A jack's lead screw has a 7/8-6 Acme left-hand thread that ends at a 19.9 mm stem. We need a ring at the top of that thread to pass the load from a thrust bearing into the screw.

The bearing's lower race, 20 mm bore and 40 mm outside, lies level with the end of the thread; call that the datum. Drawn in, the lift nut comes up from below. It has a round cup, 36 mm across, whose floor reaches 12 mm below the datum, and it must stop there against the ring. The user may wind hard into that stop, in either sense of turning after it, and the ring mustn't work loose.

It carries 35.6 kN downward at rest, and 31 kN while it turns with the screw, in grease. The number needed is 20,000 a year.

The step from thread to stem is only 1.2 mm wide, too narrow for 35.6 kN, so the ring has to take its load through the thread. I make it 12 mm thick, from the race to the cup's floor. About 9 mm of that is full thread, and the countersink leaves about half the flank over 2 mm more, which, less a cross hole, gives about 305 mm² of flank and 117 MPa. That is high for a moving thread but fair for one that stands still.

The outside is 34 mm, which leaves 1 mm all round in the cup. C45 bar is turned and tapped, with the race's seat and the thread cut in one chucking so that the race sits square. A small countersink leads the thread in.

Winding into the stop could unscrew the ring. So a 4 mm hole is drilled through ring and screw together at mid-thickness, for a spring pin. Phosphate holds the grease.

The part in OpenSCAD (millimetres):

```openscad
// Thrust collar.

$fn = 96;

ACME_D = 22.225;
ACME_SINK = 24;
COLLAR_D = 34;
COLLAR_T = 12;
COLLAR_PIN_D = 4;

eps = 0.01;

// 90 degree countersunk through hole, entered from z = 0
module acme_hole() {
    translate([0, 0, -COLLAR_T - eps])
        cylinder(h = COLLAR_T + 2 * eps, d = ACME_D);
    translate([0, 0, -ACME_SINK / 2])
        cylinder(h = ACME_SINK / 2 + eps, r1 = 0, r2 = ACME_SINK / 2 + eps);
}

module pin_hole() {
    translate([0, 0, -COLLAR_T / 2])
        rotate([90, 0, 0])
            cylinder(h = 2 * COLLAR_D, d = COLLAR_PIN_D, center = true);
}

module collar() {
    difference() {
        translate([0, 0, -COLLAR_T])
            cylinder(h = COLLAR_T, d = COLLAR_D);
        acme_hole();
        pin_hole();
    }
}

collar();
```
